A cover for the shoulder of a classroom robot, over the fork that holds the arm. In mm: x toward the chest, y back from the cover's middle, z up from the shoulder axis.

- Fork cheeks: 8 thick, outer faces at y −36.6 and 43.1. Their top edges run through (x, z) −9.3, −0.9; 28.5, 36.3; and 49, 22.
- Fixing: one M3 insert in each cheek, along y, at x 26.5, z 26.3. The cover must not turn about that line.
- The arm hangs from a pivot along y at x 0, z −12. It turns from 22° toward the chest to 68° outboard, and the cover must leave it room.
- Moving parts reach x −49 near z −5, and z 48 near x 25. Pivot caps and leads reach y −42 and 57.
- The chest bracket starts at x 60; the fork's neck passes through to it.
- The cover goes on from above, last.
- At most 150 deep, front to back. It carries no load but handling. 100 a year.

What sweeps about inside decides the shape. A barrel of 71.2 mm outside radius, lying along y, clears the moving parts on the outboard side and above, where less than 2 mm is left. Bulging cheeks close its ends and bring the depth to 131 mm, over the caps and leads.

The dome is open below, and its rim slants up to z 29 on the outboard side, so that the arm can lift. The moving parts near x −49 stand out past this rim. They swing 49.5 mm from the arm's pivot, and the rim's upper edge lies 51 to 53 mm from it: early in each lift they pass in under that edge with only 1.5 to 3 mm between. At full lift the top of the arm comes within 2 mm of the rim too. Both can pinch a finger: the robot's instructions must warn of that, and tell users to keep their hands off the whole rim while the arm has power, and after that until it hangs still: it has no brake, and a raised arm can drop when the power is cut.

It is a PETG print with a 1.8 mm wall, enough for a piece that is only handled. The side toward the chest is flat, 2 mm short of the bracket, and gives the print a face to stand on; the rest needs supports. An arch in that face is open at the bottom, so the dome drops over the fork's neck.

Two hollow pillars lead the sunk screws to the cheeks. As both screws share one axis, they alone would let the dome tip. Two 2.4 mm ribs follow the cheeks' top edges on both sides of that axis, 0.15 mm above them, and stop it.

The part in FreeCAD (millimetres):

```python
"""Dome. y = 0 is its middle."""

import math
import FreeCAD as App
import Part
from FreeCAD import Vector

ARM_Y = 1.7  # behind the shoulder axis; FORK_X0 and FORK_X1 count from here
M3, M3_CLEAR, M3_HEAD, M3_HEAD_HEIGHT = 3, 3.4, 5.5, 1.65  # ISO 7046
SMALL_WIDTH = 5
SINK = 1.8
LIP = 1.2
SEAT_BOTTOM = SINK + SMALL_WIDTH
WALL = SEAT_BOTTOM + LIP  # thickness of the fork's cheeks
KNUCKLE_X0, KNUCKLE_X1, KNUCKLE_GAP = -18, 44.3, 0.7
FORK_X0, FORK_X1 = KNUCKLE_X0 - KNUCKLE_GAP - WALL, KNUCKLE_X1 + KNUCKLE_GAP + WALL
YOKE_X0 = 45
YOKE_TOP = 22
DOME_Y, DOME_AXIS, DOME_R, DOME_STRIP, DOME_FACE, DOME_WALL = 11.6, (16.5, -19), 71.2, 7.3, 58, 1.8
DOME_BLEND, DOME_CREASE = (39, 64.6), (43, 62.4)  # half width, radius
DOME_ROWS = [(51, 5.8, -15.5, 45.8, 45.5), (60, 2.5, -14, 30, 27), (64.3, 2, -16, 15.5, 13.5), (65.6, 2, -17, 2, 2)]  # the cheek's ellipses: half width, x, z, radii
DOME_RIM = [(-53, 64), (-4.7, -36.1), (70, 4.2)]
DOME_ARCH, DOME_ARCH_Z, DOME_EDGE, DOME_RIM_ROUND = (40.5, 29), 5, 3.5, 1
DOME_SCREW, DOME_SCREW_SEAT = (26.5, 26.3), 51
CHEEK_RIDGE = [(-9.3, -0.9), (DOME_SCREW[0] + 2, DOME_SCREW[1] + 10), (YOKE_X0 + 4, YOKE_TOP)]  # x, z: the top of the fork's cheeks
DOME_RIB, DOME_RIB_X, RIB_GAP = 2.4, (10, 46), 0.15  # a rib of the dome runs above each cheek's top edge


def slab(corners, start, end):
    """The outline through corners (x, z), extruded from y = start to end."""
    points = [Vector(x, start, z) for x, z in corners]
    return Part.Face(Part.makePolygon(points + points[:1])).extrude(Vector(0, end - start, 0))


def turned(*points):
    """The solid of the profile (radius, z) about z."""
    corners = [Vector(r, 0, z) for r, z in points]
    return Part.Face(Part.makePolygon(corners + corners[:1])).revolve(Vector(0, 0, 0), Vector(0, 0, 1), 360)


def tangent_arc(start, tangent, end):
    """The arc that leaves start along tangent, and its direction at end."""
    chord = end - start
    along = chord * (1 / chord.Length)
    cosine = tangent.dot(along)
    middle = start + (tangent + along) * (chord.Length / (2 * (1 + cosine)))
    return Part.Arc(start, middle, end).toShape(), along * (2 * cosine) - tangent


def border(faces):
    """The edges round a patch of faces."""
    edges = [edge for face in faces for edge in face.Edges]
    return [edge for edge in edges if sum(edge.isSame(other) for other in edges) == 1]


def countersink(depth, above=0.5):
    """For an M3 countersunk head whose top lies at z = 0."""
    rim = M3_HEAD / 2 + 0.25
    cone = M3_HEAD_HEIGHT + M3 / 2
    return turned((0, above), (rim, above), (rim, rim - cone), (M3_CLEAR / 2, M3_CLEAR / 2 - cone), (M3_CLEAR / 2, -depth), (0, -depth))


def dome_body(wall):
    """A barrel about y with a bulging cheek on each side, wall under the outside."""
    blend = (DOME_BLEND[1] - 0.85 * wall, DOME_BLEND[0] - 0.55 * wall)
    crease = (DOME_CREASE[1] - 0.7 * wall, DOME_CREASE[0] - 0.72 * wall)
    strip = (DOME_R - wall, DOME_STRIP)

    def point(radius, y):
        return Vector(DOME_AXIS[0] - radius, y, DOME_AXIS[1])

    sides = []
    for way in (-1, 1):
        a, b, c = [point(r, way * y) for r, y in (strip, blend, crease)]
        crown, tangent = tangent_arc(a, Vector(0, way, 0), b)
        shoulder, tangent = tangent_arc(b, tangent, c)
        sides.append([crown, shoulder, Part.makeLine(c, point(0, way * crease[1]))])
    middle = Part.makeLine(point(strip[0], -strip[1]), point(*strip))
    axis = Part.makeLine(point(0, crease[1]), point(0, -crease[1]))
    profile = Part.Face(Part.Wire(sides[0][::-1] + [middle] + sides[1] + [axis]))
    barrel = profile.revolve(point(0, 0), Vector(0, 1, 0), 360)

    facing_y = App.Rotation(Vector(1, 0, 0), -90)
    row = Part.Wire(Part.makeCircle(crease[0]))
    row.Placement = App.Placement(point(0, crease[1]), facing_y)
    rows = [row]
    for k, (w, x, z, across, up) in enumerate(DOME_ROWS):
        lean = math.radians(62 + 9 * k)
        stretch = App.Matrix()
        stretch.scale(across - wall * math.cos(lean), up - wall * math.cos(lean), 1)
        row = Part.Wire(Part.makeCircle(1).transformGeometry(stretch).Edges)
        row.Placement = App.Placement(Vector(x, w - wall * math.sin(lean), z), facing_y)
        rows.append(row)
    cheek = Part.makeLoft(rows, True, False, False, 8)
    body = barrel.fuse([cheek, cheek.mirror(Vector(0, 0, 0), Vector(0, 1, 0))])
    return body.cut(Part.makeBox(100, 200, 200, Vector(DOME_FACE - wall, -100, -100)))


left, low, right = DOME_RIM
space = slab([left, low, right, (right[0], left[1])], -80, 80)
space = space.makeFillet(17, [e for e in space.Edges if e.CenterOfMass.isEqual(Vector(low[0], 0, low[1]), 0.01)])
dome = dome_body(0).common(space)
face = max(dome.Faces, key=lambda f: f.CenterOfMass.x)
dome = dome.makeFillet(DOME_EDGE, sorted(face.Edges, key=lambda e: e.CenterOfMass.z)[1:])
rim = []
for f in dome.Faces:
    u0, u1, v0, v1 = f.ParameterRange
    normal = f.normalAt((u0 + u1) / 2, (v0 + v1) / 2)
    if abs(normal.y) < 0.01 and normal.z < -0.1:
        rim.append(f)
dome = dome.makeFillet(DOME_RIM_ROUND, [e for e in border(rim) if e.CenterOfMass.x < DOME_FACE - DOME_EDGE])
dome = dome.cut(dome_body(DOME_WALL))

arch_x = DOME_FACE - DOME_WALL - 0.5
half, rise = DOME_ARCH
arch = Part.Ellipse(Vector(arch_x, half, DOME_ARCH_Z), Vector(arch_x, 0, DOME_ARCH_Z + rise), Vector(arch_x, 0, DOME_ARCH_Z))
legs = Part.makePolygon([
    Vector(arch_x, -half, DOME_ARCH_Z),
    Vector(arch_x, -half, DOME_ARCH_Z - 20),
    Vector(arch_x, half, DOME_ARCH_Z - 20),
    Vector(arch_x, half, DOME_ARCH_Z),
])
opening = Part.Face(Part.Wire([arch.toShape(0, math.pi)] + legs.Edges))
dome = dome.cut(opening.extrude(Vector(5, 0, 0)))

core = dome_body(DOME_WALL / 2)
for way, cheek in ((-1, DOME_Y - ARM_Y - FORK_X0), (1, ARM_Y + FORK_X1 - DOME_Y + 0.15)):
    boss = Part.makeCylinder(5, DOME_SCREW_SEAT + 2.5 - cheek, Vector(DOME_SCREW[0], way * cheek, DOME_SCREW[1]), Vector(0, way, 0))
    dome = dome.fuse(boss.common(core))
    screw = App.Placement(Vector(DOME_SCREW[0], way * (DOME_SCREW_SEAT - 1), DOME_SCREW[1]), App.Rotation(Vector(1, 0, 0), -90 * way))
    for tool in (countersink(DOME_SCREW_SEAT - cheek, 8), turned((0, 0), (3.5, 0), (3.5, 1), (5.5, 9), (0, 9))):
        tool.Placement = screw
        dome = dome.cut(tool)

# the two screws share one axis; these ribs keep the dome from turning about it
ridge = [(x, z + RIB_GAP) for x, z in CHEEK_RIDGE]
for y in (FORK_X0 + WALL / 2, FORK_X1 - WALL / 2):
    middle = ARM_Y + y - DOME_Y
    rib = slab(ridge + [(ridge[-1][0], DOME_R), (ridge[0][0], DOME_R)], middle - DOME_RIB / 2, middle + DOME_RIB / 2)
    rib = rib.common(Part.makeBox(DOME_RIB_X[1] - DOME_RIB_X[0], 200, DOME_R, Vector(DOME_RIB_X[0], -100, 0)))
    dome = dome.fuse(rib.common(core))

result = dome
Part.show(result)
```
